A hand valve's stem is sealed by a PTFE packing, and a nut has to squeeze that packing without twisting it. Your part goes between the two.

The packing lies at the bottom of a brass chamber, 12 mm across and 7 mm deep, and fills the lower 5 mm. The stem through the middle is 5.96 mm across; it turns and slides, and must not be scored. The nut screws down over the chamber's outside. Its flat roof presses on your part and may start up to 5 mm above the chamber's mouth. The nut's M18x1 thread ends 1.6 mm short of that roof, and the chamber's thread runs up to a 0.7 mm chamfer at the mouth. As the packing settles, the fitter wants at least 2.5 mm of further travel before the roof meets the mouth.

Reckon with 500 N from the nut. The surroundings are room air, with vacuum below the packing. 300 a year are needed.

The length comes from two needs: 2 mm to reach the packing from the chamber's mouth, and 3 mm standing proud as take-up. That makes a ring 5 mm long, which would lie flush with the mouth after 3 mm of travel.

The nut as drawn doesn't get that far. The end of its thread starts only 3 - 1.6 = 1.4 mm above the mouth, and the chamfer there adds 0.2 mm, so it binds after about 1.6 mm. That misses the 2.5 mm wanted by 0.9 mm. Before the nut is made, it needs a relief 18.2 mm across, from the end of its thread to its roof.

The ring is 11.9 mm across, so it slides in the chamber with 0.05 mm a side and leaves the packing little room to creep past. The bore is 6.2 mm, or 0.12 mm a side round the stem. That is more than the ring can shift sideways, so it doesn't rub on a centred stem.

Brass C360 is softer than a steel stem and turns from bar in one short operation. The ring's face of 81 mm² carries 500 N at 6 MPa. Flat ends spread the load evenly over the packing.

The model, in FreeCAD:

```python
"""Packing gland."""

import FreeCAD as App
import Part
from FreeCAD import Vector

SLIP = 0.1  # play of the ring in the chamber, on the diameter
STEM_D = 6
PACKING_D = 12
GLAND_L = 5

outside = PACKING_D - SLIP
inside = STEM_D + 0.2
length = GLAND_L

ring = Part.makeCylinder(outside / 2, length)
ring = ring.cut(Part.makeCylinder(inside / 2, length))

result = ring
Part.show(result)
```
